- Gives a robotic mower's drive wheel its grip on wet grass, on slopes up to 40%.
- Rolling diameter 240 mm, which the chassis height depends on.
- The plastic rim is 214 mm in diameter at its middle, half a millimetre less toward the edges, and 32 mm wide.
- Six pads stand 2 mm above the rim, their middle 15 mm from its outer edge, 60° apart, each 16 mm round the rim and 6 mm across it.
- Torque 7 N m at peak, both ways; 354 N on one wheel when it drops off a kerb.
- It must neither creep round the rim nor walk off it sideways in turns.
- Fitted by hand, without glue. Sun, mud, 0 to 45 °C; 24,000 a year.

A glueless tyre needs stretch to stay tight and a positive hold against slip. I mould it in TPE with a bore 1.2 to 1.6 mm smaller in radius than 107 mm, so it sits on the rim with a little over 1% of stretch. That stretch also lifts the lugs by about 1.3 mm: moulded at 240 mm, they would stand at about 242.6 mm once fitted, which is 2.6 mm too much. So I mould the lug tips and the tread 1.3 mm smaller in radius, at 118.7 and 112.7 mm. Once fitted, the lugs stand at 240 mm, and the axle stays mounted for a height of 120 mm. That thins the band from about 8 mm to 7 mm.

Six closed pockets inside fit over the rim's pads. At 7 N m they share 65 N, or 11 N each, on flanks of about 12 mm²: 0.9 MPa, which the TPE bears. Because the pockets are closed on both sides, the tyre can't walk off either way.

The band is about 7 mm thick and 30 mm wide. On it stand two rows of 15 lugs, 6 mm high, 7.6 mm wide at the foot and 4 mm at the tip, so that they bite and let mud go. The rows are staggered by half a pitch, so a lug meets the ground every 25 mm. The mould parts between the rows, and the pockets strip off the core.

The model, in CadQuery:

```python
"""Tyre. As moulded; it is stretched over the pads of the rim. z counts outward from the mower's middle; the rim runs from 184 to 216."""

import math
import cadquery as cq

WHEEL_R, TREAD_R, RIM_R, TYRE_IN, TYRE_OUT = 120, 114, 107, 184, 216
LUGS = 15
LUG_PHASE = -3
STRETCH = 1.3  # the rim adds this to the moulded radii; WHEEL_R and TREAD_R are those of the fitted tyre


def ring_of(solid, count, first=0):
    return [solid.rotate((0, 0, 0), (0, 0, 1), first + 360 * k / count) for k in range(count)]


TYRE_KEYS = 6
TYRE_MIDDLE = (TYRE_IN + 2 + TYRE_OUT) / 2


def tyre_keys(grow, first=0):
    """Pads on the rim, in closed pockets of the tyre: they drive it, and keep it on both ways."""
    pad = cq.Sketch().rect(4 + 2 * grow, 16 + 2 * grow).vertices().fillet(1 + grow)
    key = cq.Workplane("XY", origin=(RIM_R, 0, TYRE_MIDDLE)).placeSketch(pad).extrude(3 + grow, both=True, taper=2)
    return ring_of(key, TYRE_KEYS, first)


middle, tread, top = TYRE_MIDDLE, TREAD_R - STRETCH, math.sqrt((WHEEL_R - STRETCH) ** 2 - 4)
lug = [(tread - 2, -4.4), (top, -2), (top, 2), (tread - 2, 4.4)]
outer_lug = cq.Workplane("XY", origin=(0, 0, middle)).polyline(lug).close().extrude(TYRE_OUT - 1 - middle, taper=1)
inner_lug = cq.Workplane("XY", origin=(0, 0, middle)).polyline(lug).close().extrude(TYRE_IN + 3 - middle, taper=1)

tyre = (
    cq.Workplane("XZ")
    .polyline([
        (RIM_R - 1.2, TYRE_IN + 2),
        (tread - 0.4, TYRE_IN + 2),
        (tread, middle),
        (tread - 0.4, TYRE_OUT),
        (RIM_R - 1.6, TYRE_OUT),
    ])
    .close()
    .revolve(360, (0, 0, 0), (0, 1, 0))
    .edges(cq.selectors.RadiusNthSelector(2))  # both shoulders
    .fillet(2)
)
for solid in ring_of(outer_lug, LUGS) + ring_of(inner_lug, LUGS, 180 / LUGS):
    tyre = tyre.union(solid)
for key in tyre_keys(0.05, -LUG_PHASE):
    tyre = tyre.cut(key)

result = tyre
```
